A bearing housing is bolted to the outside of a robot's hull wall, close to a wet floor. Water must not get in round it.

- The housing's flange is 78 mm across, with its edge broken by 0.5 mm.
- A raised land, 58 mm across and 0.8 mm high, seats metal to metal on the flat wall. The seal works in the recess outside this land.
- Four M5 screws on a 68 mm circle pass through flange and wall in 5.5 mm holes.
- The wall's centre hole is 54.4 mm.
- Mop water, disinfectant and some bearing grease reach the joint.
- It is opened only for service.
- Yearly need: 20.

Since the land sets the gap at 0.8 mm, the only free dimension that matters is the sheet's thickness. Solid rubber of 1 mm, which the gap squeezes by a fifth, would fail: it keeps its volume, so the 9.1 mm wide ring would spread by about 1.1 mm at each edge. Where the faces grip it, a ring of 60 Shore can also take some 27 kN, about all that four M5 screws give, and the land might never seat. So the sheet is closed-cell nitrile sponge, 1.5 mm thick, which the gap squeezes by nearly half into its own cells. The land carries the clamping force, and the housing stays square to the wall.

NBR bears grease and water. Disinfectants with chlorine or peracetic acid harden it in time, so a new ring goes in whenever the joint is opened for service. A flat ring can be cut from sheet on a knife plotter, which needs no punch for twenty pieces. A laser won't do: nitrile sponge is often blended with PVC, which gives off hydrogen chloride when it burns.

The outside is 77 mm, level with the flange's broken edge. The inside is 58.8 mm, 0.4 mm clear of the land all round. That keeps the sponge out from under the metal seat; solid rubber would fill the gap while the land still stood 0.1 mm off the wall, and could be trapped there. The four holes are 5.5 mm, like those in the flange. They leave 1.75 mm of rubber outside each screw and 1.85 mm inside, so water is stopped both on its way to the screw holes and beyond them.

CAD program (build123d, mm):

```python
"""Flange gasket."""

import math
from build123d import *

CLEAR = {2.5: 2.9, 3: 3.4, 4: 4.5, 5: 5.5, 6: 6.6, 8: 9}  # clearance holes
LEAD = 0.5  # lead-in chamfer
HOUSING_FLANGE_D = 78
HOUSING_PCD = 68
FLANGE_GASKET = 1.5  # closed-cell nitrile sponge, free; the land lets it be squeezed to 0.8
FLANGE_LAND_D = 58


def bolt_circle(pcd, count=4, start=45):
    return [(pcd / 2 * math.cos(math.radians(start + k * 360 / count)), pcd / 2 * math.sin(math.radians(start + k * 360 / count))) for k in range(count)]


with BuildPart() as gasket:
    with BuildSketch():
        Circle(HOUSING_FLANGE_D / 2 - LEAD)
        Circle(FLANGE_LAND_D / 2 + 0.4, mode=Mode.SUBTRACT)
        with Locations(*bolt_circle(HOUSING_PCD)):
            Circle(CLEAR[5] / 2, mode=Mode.SUBTRACT)
    extrude(amount=FLANGE_GASKET)

result = gasket.part
```
